- Block between the two plates of a folding propeller's hub; it also stops the blades when they are folded by hand.
- The plates are flat and must stand 11 mm apart.
- Datum: the rotor's axis, x toward a blade. Four M3 screws pass through at (±11, ±7).
- Blade pivots at x = ±42. The blades' heels sweep a radius of 19 mm about them, so 46 mm is free in between.
- Each blade's root is 32 mm wide; it should come to rest somewhere between 90° and 120° from straight, either way.
- Load: the screws' clamping, and knocks by hand.
- It spins at up to 4,400 rpm, outdoors.
- 12,000 a year.

Clamping and hand knocks are light work for a plastic, and mass on a rotor is best avoided, so this is a PA6-GF30 moulding.

It measures 45 x 23 mm, with 2 mm corners. The length leaves 0.5 mm to each passing heel. The width puts the corners where the flank of a blade meets them at about 106°, so they serve as stops and no extra pins are needed.

A solid block 11 mm thick would sink and warp as it cooled. Five windows core it out to walls of roughly 2 to 3 mm, with the four screw holes in the ribs between them. All the windows draw the same way, with 1° of draft. The gate is on a side, because a gate mark on the top or bottom would hold the plates apart.

The part in FreeCAD (millimetres):

```python
"""Hub spacer. Its corners are the blades' stops."""

import math

import FreeCAD as App
import Part
from FreeCAD import Vector

CLEAR = {3: 3.4, 4: 4.5}
BLADE_BOSS = (18, 9)
BLADE_WASHER = (10.2, BLADE_BOSS[0], 0.5)
BLADE_SPRING = (10.5, BLADE_BOSS[0], 1)
HUB_GAP = BLADE_SPRING[2] + BLADE_BOSS[1] + 2 * BLADE_WASHER[2]
HUB_SPACER = (45, 23)
HUB_SCREWS = [(sx * 11, sy * 7) for sx in (1, -1) for sy in (1, -1)]


def rounded_rectangle(x, wide, long, radius, z):
    """A wire centred on (x, 0) at height z."""
    dx, dy = wide / 2 - radius, long / 2 - radius
    arcs = [
        Part.makeCircle(radius, Vector(x + sx * dx, sy * dy, z), Vector(0, 0, 1), angle, angle + 90)
        for sx, sy, angle in ((1, 1, 0), (-1, 1, 90), (-1, -1, 180), (1, -1, 270))
    ]
    edges = []
    for arc, following in zip(arcs, arcs[1:] + arcs[:1]):
        edges += [arc, Part.makeLine(arc.Vertexes[-1].Point, following.Vertexes[0].Point)]
    return Part.Wire(edges)


def tapered_block(x, wide, long, radius=2, taper=1):
    """A rounded block, HUB_GAP high, that narrows upwards by taper degrees a side."""
    inset = HUB_GAP * math.tan(math.radians(taper))
    bottom = rounded_rectangle(x, wide, long, radius, 0)
    top = rounded_rectangle(x, wide - 2 * inset, long - 2 * inset, radius - inset, HUB_GAP)
    return Part.makeLoft([bottom, top], True, True)


spacer = tapered_block(0, *HUB_SPACER)
for x, wide, long in ((0, 13.5, 17.5), (-17.6, 4.6, 17.5), (17.6, 4.6, 17.5), (-11, 4.6, 6.6), (11, 4.6, 6.6)):
    spacer = spacer.cut(tapered_block(x, wide, long))
for x, y in HUB_SCREWS:
    spacer = spacer.cut(Part.makeCone((CLEAR[3] + 0.25) / 2, CLEAR[3] / 2, HUB_GAP, Vector(x, y, 0)))

result = spacer
Part.show(result)
```
